Please design the small pulley on the servo motor of a linear slide. All distances are from the motor's flange face.

The motor shaft is plain, 14 mm in diameter and 30 long; a pilot round it stands 3 mm high. The belt has round teeth of 3 mm pitch, is 20 mm wide and runs with its middle at 22.3. It drives a 60-tooth wheel at 3:1. An outboard bearing, 10 x 22 x 6, sits from 34.2 to 40.2 and takes most of the belt's 400 N pull. Between belt and bearing goes a guide ring 1.4 mm thick with the bearing's bore. Nothing may exceed 33 mm in diameter.

Peak torque is 3.8 N m, in both directions, at up to 4,200 rpm. The pinion must come off again for service. One per slide, 1,000 a year.

The ratio fixes 20 teeth, which leaves little metal: between the tooth grooves and the 14 mm bore the wall is 1.0 mm. A keyway is out of the question, so the pinion is clamped.

Below the teeth I leave a sleeve 16 mm in diameter and 8.2 long, slit across, for a bought clamp collar. With 2 kN in the collar's screw and a friction of 0.12, it holds about 2π x 0.12 x 2,000 x 0.007 = 10.6 N m, against 3.8 needed. The sleeve ends 0.6 mm above the motor's pilot.

Teeth 21 mm long suit the 20 mm belt. Above them stands a 10.01 mm journal, a light press for guide ring and bearing. The bore is 27 mm deep and stops 2.2 mm short of the journal, so the journal stays solid.

It is turned from toothed 6061-T6 bar, so no teeth have to be cut.

CAD program (CadQuery, mm):

```python
"""Motor pinion. Its teeth begin at z = 0, which lies 11.8 mm from the motor's flange face; below them is the slit sleeve that the collar closes on the motor's shaft, above them the journal."""

import cadquery as cq

PINION_TEETH = 20
PINION_OD = 18.34
SMALL_GROOVE = (1.15, 1.9, 0.25)
SMALL_FACE = 21
MOTOR_SHAFT_D = 14
COLLET_D, COLLET_L, COLLET_SLIT, COLLET_ROOT, PINION_BORE_L = 16, 8.2, 1, 0.5, 27
PINION_BEARING, PINION_FLANGE, PINION_FLANGE_HUB = (10, 22, 6), (22, 1), (13.5, 0.4)  # 6900; diameter and thickness
JOURNAL_D, JOURNAL_SEAT = PINION_BEARING[0] + 0.01, SMALL_FACE + PINION_FLANGE[1] + PINION_FLANGE_HUB[1]  # k5 for the inner ring; where that begins on the pinion
LEAD_IN = 0.5


def toothed_bar(od, teeth, groove, length):
    """A length of pulley stock, with the round grooves that its belt's teeth fit."""
    depth, d, tip = groove
    section = (
        cq.Sketch()
        .circle(od / 2)
        .parray(od / 2 - depth + d / 2, 0, 360, teeth)
        .circle(d / 2, mode="s")
        .reset()
        .vertices()
        .fillet(tip)
    )
    # a land, not a groove, lies on +x
    return cq.Workplane("XY").placeSketch(section).extrude(length).rotate((0, 0, 0), (0, 0, 1), 180 / teeth)


journal = cq.Workplane("XY").circle(JOURNAL_D / 2).extrude(JOURNAL_SEAT + PINION_BEARING[2]).faces(">Z").edges().chamfer(LEAD_IN)
collet = cq.Workplane("XY").circle(COLLET_D / 2).extrude(-COLLET_L)
bore = cq.Workplane("XY", origin=(0, 0, -COLLET_L)).circle(MOTOR_SHAFT_D / 2).extrude(PINION_BORE_L)
slit = cq.Workplane("XY", origin=(0, 0, -COLLET_L)).rect(2 * COLLET_D, COLLET_SLIT).extrude(COLLET_L - COLLET_ROOT)

pinion = (
    toothed_bar(PINION_OD, PINION_TEETH, SMALL_GROOVE, SMALL_FACE)
    .union(journal)
    .union(collet)
    .cut(bore)
    .faces("<Z")
    .edges(cq.selectors.RadiusNthSelector(0))
    .chamfer(0.3)
    .cut(slit)
)

result = pinion
```
